- Datum: back face, z = 0, motor side positive; angles from the rollers' way in.
- Job: fixed inner race of a robot joint's crossed roller bearing, under 313 N m of tilt.
- Rollers: 46 of 7.5 × 7.3 mm, edges chamfered 0.4, leaning 45°, on a 111 mm circle at z = 7. The outer ring is whole, so they enter through this one.
- The entry is closed by a plug 10.995 mm thick, held by a 4 × 16 pin, parallel to the axis at 47 mm radius, put in from the back.
- A fixed gear seats at z = 21.5 with an 87.98 mm pilot, 4 long, and an 88 × 1.5 O-ring. On a 100 mm circle, M5 bolts at 11.25° and every 22.5° reach 8 mm in; M4 screws at 45° and every 90° reach 6.5.
- Seal lips run on 110 mm, z = 15.5 to 20.5.
- A flexible gear, 82.8 mm over its teeth, passes through; its diaphragm turns 1.3 mm behind the back face.
- 3,000 a year.

Raceway and seal track both want hard steel, so this is 100Cr6, forged, turned, drilled, hardened and ground.

A leaning roller measures about 10 mm across its chamfered corners, so the radial entry is 11 mm. It fits the plug with 0.005 mm play. The pin's hole runs through ring and plug to a flat floor 16 mm down, which stops the pin.

The groove is 90° with a relieved root, as on any ground V. M5 threads are 8 deep and their cores 9.5. That still leaves about 2.2 mm between the drill's end and the raceway.

In front, an 88 mm bore 5 deep centres the gear with 0.02 play. A step of 92 mm, 1.2 deep, squeezes the O-ring by 20%. The main bore is 84 mm, so the flexible gear passes with 0.6 a side. A 0.8 mm chamfer leads the seal's lip on at the front.

The model, in build123d:

```python
"""Inner ring."""

from math import radians, tan
from build123d import *

SMALL_EDGE = 0.3
STEP_R = 0.5  # in the corners of bored steps
HOLE_EDGE = 0.2  # chamfer on the mouths of holes
BOLT_D = 5
BOLT_CORE = 4.2
SCREW_D = 4
SCREW_CORE = 3.3
SCREWS = 4
THREAD_DEPTH, CORE_DEPTH, DRILL_POINT = 8, 9.5, 118  # blind threads
CORD_ROOM = 2
CORD_STEP = 1.2
RACE_D, RACE_Z = 111, 13.5
ROLLER_D = 7.5
RELIEF_W, RELIEF_DEPTH = 1.6, 5.5
INNER_D = 110  # seal track, h7
INNER_Z, INNER_W, INNER_BORE = 6.5, 21.5, 84
INNER_RACE_Z = RACE_Z - INNER_Z
INNER_EDGE = 0.8  # lead-in for the seal's lip, and room for the bend between the flexible gear's tube and diaphragm
PILOT_D = 88
PILOT_DEPTH = 5
PLUG_D = 11
PIN_D = 4
PIN_L = 16
PIN_R = 47
INNER_CIRCLE, INNER_BOLTS = 100, 16
INNER_BOLT_START = 180 / INNER_BOLTS
SPLINE_SCREW_START = 45


def corners(sketch, *points):
    """The corners of a half section that lie at the given (radius, height) points."""
    return [v for v in sketch.vertices() if any(abs(v.X - r) + abs(v.Y - z) < 1e-6 for r, z in points)]


def race_section(z):
    """The rollers' square way at height z, with a relief at the root of each groove."""
    with BuildSketch(Plane.XZ) as way:
        with Locations((RACE_D / 2, z)):
            Rectangle(ROLLER_D, ROLLER_D, rotation=45)
            Rectangle(2 * RELIEF_DEPTH, RELIEF_W)
    return way.sketch


def blind_hole(d, core, depth, core_depth):
    """Solid to cut away for a blind hole that runs down from z = 0: chamfer, thread or bore, core and drill point."""
    with BuildSketch(Plane.XZ) as section:
        Polygon((0, 0), (0, -core_depth - core / 2 / tan(radians(DRILL_POINT / 2))), (core / 2, -core_depth), (core / 2, -depth),
                (d / 2, -depth), (d / 2, -HOLE_EDGE), (d / 2 + HOLE_EDGE, 0), align=None)
    with BuildPart() as hole:
        revolve(section.sketch, Axis.Z)
    return hole.part


bore, rim, pilot = INNER_BORE / 2, INNER_D / 2, PILOT_D / 2
step, floor = pilot + CORD_ROOM, INNER_W - PILOT_DEPTH
with BuildPart() as ring:
    with BuildSketch(Plane.XZ) as section:
        Polygon((bore, 0), (rim, 0), (rim, INNER_W), (step, INNER_W), (step, INNER_W - CORD_STEP), (pilot, INNER_W - CORD_STEP),
                (pilot, floor), (bore, floor), align=None)
        chamfer(corners(section, (bore, 0), (rim, INNER_W)), INNER_EDGE)
        chamfer(corners(section, (rim, 0), (pilot, INNER_W - CORD_STEP)), SMALL_EDGE)
        fillet(corners(section, (step, INNER_W - CORD_STEP), (pilot, floor)), STEP_R)
    revolve(axis=Axis.Z)
    revolve(race_section(INNER_RACE_Z), Axis.Z, mode=Mode.SUBTRACT)
    with Locations((0, 0, INNER_W)):
        with PolarLocations(INNER_CIRCLE / 2, INNER_BOLTS, INNER_BOLT_START):
            add(blind_hole(BOLT_D, BOLT_CORE, THREAD_DEPTH, CORE_DEPTH), mode=Mode.SUBTRACT)
        with PolarLocations(INNER_CIRCLE / 2, SCREWS, SPLINE_SCREW_START):
            add(blind_hole(SCREW_D, SCREW_CORE, THREAD_DEPTH, CORE_DEPTH), mode=Mode.SUBTRACT)
    with BuildSketch(Plane.YZ):  # loading hole
        with Locations((0, INNER_RACE_Z)):
            Circle(PLUG_D / 2)
    extrude(amount=rim, mode=Mode.SUBTRACT)
    with Locations(Location((PIN_R, 0, 0), (180, 0, 0))):  # the pin stops on its flat floor
        CounterSinkHole(PIN_D / 2, PIN_D / 2 + HOLE_EDGE, PIN_L, counter_sink_angle=90)

result = ring.part
```
